We need a door to close the cell bay under a small toy quadcopter. Take the middle of the bay's opening as datum, on the joint with the frame, z up.

- The frame is a 33 mm square there, with 8 mm corners; the bay inside it is 31.2 mm wide.
- The cell, 28.5 mm along x and 20 mm along y, hangs down to z −4.3. Stops at its ends reach z −2, out to x ±15.5 at the joint and ±15.3 at their tips.
- The cell's connector lies beside it on the −y side, from x −7.5 to 3, out to y −14.05 and down to z −3.3. A fence between the two reaches z −3.9, and the connector's leads loop out to x 14, there at y −10.3 to −11.3, and down to z −4.3. The door must clear them as it goes on.
- A lug on the bay's wall, 4 mm wide and 1.3 mm high, stands in by 1.35 mm at about (9.8, −14.7), facing 12° off the y axis.
- An M1.6 insert opens downward at (−7, 13.2, 0). Its screw is 6 mm long with a 3.2 mm head, a 1.15 mm waist and 2.4 mm of thread at the tip.

The door must open only with a tool, keep its screw, and bear a 50 N pull for ten seconds. Make 200,000 a year.

The line from screw to lug passes within 1 mm of the middle, so a central pull hardly tips the door. By levers, the screw takes about 27 N of the 50 N and the lug 23 N.

The door is a PP tray, 5.5 mm deep, with 0.9 mm sides and a 1.2 mm floor just under the cell. At the lug it has a hood with a 1 mm back, 1.9 mm cheeks and a 1.4 mm roof. A springy hook could slip off as the floor bows; this one is rigid and goes on by sliding toward −y. It overlaps the lug by about 1.2 mm.

As drawn, the door doesn't clear the connector and its leads. It comes up 1.3 mm short of its place, toward +y. The inside of its −y side, at y −15.37 level with the connector's lower edge, then stands at −14.07, only 0.02 mm from the connector, and moulding varies by more. That side must be thinned inside to 0.6 mm, from x −8 to 3.5 and down to z −3.6, which leaves 0.3 mm. The hood's inner corner, at about (13.5, −12.2), comes up at y −10.9 and pushes the leads 0.4 mm toward the cell. It must be cut back to y −12.8, which clears them by 0.2 mm and leaves the hood's back 0.7 mm thick there.

The screw passes a 0.9 mm lip with a 1.4 mm hole. Its 1.6 mm thread is wound through once, and then the waist floats there and the screw can't fall out. A recess in the door's side lets the mould form the underside of the roof without a slide.

CAD program (FreeCAD, mm):

```python
"""Battery door. x and y are the brief's, but its z = 0, the joint with the frame, lies at z = 24.5 here. The tub is the square part of the frame round the bay."""

import math
import FreeCAD as App
import Part
from FreeCAD import Vector

ROTOR_SQUARE = 66
ARM = ROTOR_SQUARE / math.sqrt(2)  # middle of the craft to a rotor axis
WALL = 0.9
DRAFT = 0.6
SLOPE = math.tan(math.radians(DRAFT))
TUB_W, TUB_CORNER, TUB_BOTTOM, DOOR_SEAM = 33, 8, 19, 24.5
DOOR_DRAFT, DOOR_ROUND, DOOR_FLOOR = 4, 2.1, 1.2
BAY_W, BAY_R = TUB_W - 2 * WALL, TUB_CORNER - WALL
HOOK_ANGLE, HOOK_W, HOOK_T, HOOK_CHEEK, HOOK_ROOF = 12, 4.6, 1, 1.9, 1.4  # the door's hook stands this far round the tub's corner
LUG_T = 1.35
LUG_H = 1.3
DOOR_SCREW, DOOR_BOSS_D = Vector(-7, 13.2, 0), 5.2
DOOR_SCREW_D = 1.6
DOOR_SCREW_L = 6
DOOR_SCREW_THREAD = 2.4
DOOR_SCREW_HEAD = (3.2, 1.3)
CAPTIVE_D = 1.4
DOOR_SCREW_SEAT = DOOR_SEAM + DOOR_SCREW_THREAD - DOOR_SCREW_L
CELL_Z = TUB_BOTTOM + DOOR_FLOOR


def section(*points):
    """A closed outline."""
    return Part.Face(Part.makePolygon(list(points) + [points[0]]))


def slab(width, *points, widest):
    """An outline in XZ, extruded to both sides. The sides are drafted upward and downward from the height widest."""
    reach = width / 2 + 0.1
    body = section(*[Vector(x, -reach, z) for x, z in points]).extrude(Vector(0, 2 * reach, 0))
    half, narrow = width / 2, width / 2 - 20 * SLOPE
    outline = ((half, widest), (narrow, widest + 20), (-narrow, widest + 20), (-half, widest), (-narrow, widest - 20), (narrow, widest - 20))
    sides = section(*[Vector(-ARM, y, z) for y, z in outline]).extrude(Vector(2 * ARM, 0, 0))
    return body.common(sides)


def post(d, root, tip):
    """A boss or a cored hole: d across at the height of its root, drafted toward its tip."""
    height = abs(tip - root)
    return Part.makeCone(d / 2, d / 2 - height * SLOPE, height, Vector(0, 0, root), Vector(0, 0, tip - root))


def sink(seat, way, depth, clear_d, sink_d):
    """Clearance hole and counterbore for a screw whose head lies on the upper (1) or lower (-1) side of its seat."""
    clearance = Part.makeCylinder(clear_d / 2, WALL + 0.3, Vector(0, 0, seat), Vector(0, 0, -way))
    counterbore = Part.makeCone(sink_d / 2, sink_d / 2 + depth * SLOPE, depth, Vector(0, 0, seat), Vector(0, 0, way))
    return clearance.fuse(counterbore)


def block(x0, x1, width, root, tip):
    """A rib or pocket from x0 to x1, drafted from the height of its root toward its tip."""
    wires = []
    for z, d in ((root, 0), (tip, abs(tip - root) * SLOPE)):
        a, b, h = min(x0, x1) + d, max(x0, x1) - d, width / 2 - d
        wires.append(Part.makePolygon([Vector(a, -h, z), Vector(b, -h, z), Vector(b, h, z), Vector(a, h, z), Vector(a, -h, z)]))
    return Part.makeLoft(wires, True, True)


def rounded_square(width, corner, z):
    """The outline of a square with round corners, at height z."""
    half = width / 2
    flat = half - corner
    mid = flat + corner * math.sqrt(0.5)
    edges = []
    for x, y in ((1, 0), (0, 1), (-1, 0), (0, -1)):
        start, end, middle, after = [Vector(u * x - v * y, u * y + v * x, z) for u, v in ((half, -flat), (half, flat), (mid, mid), (flat, half))]
        edges.append(Part.LineSegment(start, end).toShape())
        edges.append(Part.Arc(end, middle, after).toShape())
    return Part.Wire(edges)


def square(width, corner, root, tip, draft=DRAFT):
    """A rounded square in the tub's frame, drafted from the height of its root toward its tip."""
    d = abs(tip - root) * math.tan(math.radians(draft))
    return Part.makeLoft([rounded_square(width, corner, root), rounded_square(width - 2 * d, corner - d, tip)], True, True)


HOOK = App.Placement(Vector(TUB_W / 2 - TUB_CORNER, TUB_CORNER - TUB_W / 2, 0), App.Rotation(Vector(0, 0, 1), HOOK_ANGLE - 90))  # in the tub's frame, on the corner's centre, +X outward
LUG_TIP = BAY_R - LUG_T
HOOK_FACE, HOOK_Z = LUG_TIP - 0.1, DOOR_SEAM + LUG_H + 0.1


def door_shape(inset=0):
    """The door's outside, or with inset its hollow."""
    body = square(TUB_W - 2 * inset, TUB_CORNER - inset, DOOR_SEAM, TUB_BOTTOM + inset * DOOR_FLOOR / WALL, DOOR_DRAFT)
    bottom = min(body.Faces, key=lambda f: f.CenterOfMass.z)
    return body.makeFillet(DOOR_ROUND - inset, bottom.Edges)


def hook_recess():
    """Runs up the door's side and ends under the hook's roof, where the frame's lug lies."""
    body = slab(HOOK_W + 0.15, (HOOK_FACE - 0.08, TUB_BOTTOM - 1), (HOOK_FACE, HOOK_Z), (BAY_R - 0.2, HOOK_Z), (BAY_R + 0.15, HOOK_Z + 0.3), (TUB_CORNER + 1, HOOK_Z + 0.3),
                (TUB_CORNER + 1, TUB_BOTTOM - 1), widest=TUB_BOTTOM - 1)
    return body.transformed(HOOK.toMatrix())


def make_battery_door():
    """Slides on toward its hook, and the captive screw keeps it from sliding back."""
    hook = door_shape(WALL / 2).fuse(square(BAY_W - 0.2, BAY_R - 0.1, DOOR_SEAM - 0.5, HOOK_Z + HOOK_ROOF + 0.5)).removeSplitter()
    hook_block = block(HOOK_FACE - HOOK_T - 0.08, TUB_CORNER + 1, HOOK_W + 2 * HOOK_CHEEK, TUB_BOTTOM, HOOK_Z + HOOK_ROOF)
    hook = hook.common(hook_block.transformed(HOOK.toMatrix()))

    door = door_shape().cut(door_shape(WALL))
    # The hook is a rigid hood: a back, two cheeks and a roof
    door = door.fuse(hook).removeSplitter()
    door = door.cut(hook_recess())
    # Screw boss, with room above its lip for the whole thread to draw back into
    boss = post(DOOR_BOSS_D, CELL_Z + 0.3, DOOR_SEAM)
    boss_foot = Part.makeCone(DOOR_BOSS_D / 2 - 0.1, DOOR_BOSS_D / 2, 0.5, Vector(0, 0, CELL_Z - 0.2))
    door = door.fuse(boss.translated(DOOR_SCREW)).fuse(boss_foot.translated(DOOR_SCREW)).removeSplitter()
    door = door.cut(sink(DOOR_SCREW_SEAT, -1, 2, CAPTIVE_D, DOOR_SCREW_HEAD[0] + 0.3).translated(DOOR_SCREW))
    door = door.cut(post(DOOR_SCREW_D + 0.3, DOOR_SEAM, DOOR_SCREW_SEAT + WALL).translated(DOOR_SCREW))
    return door.removeSplitter()


result = make_battery_door()
Part.show(result)
```
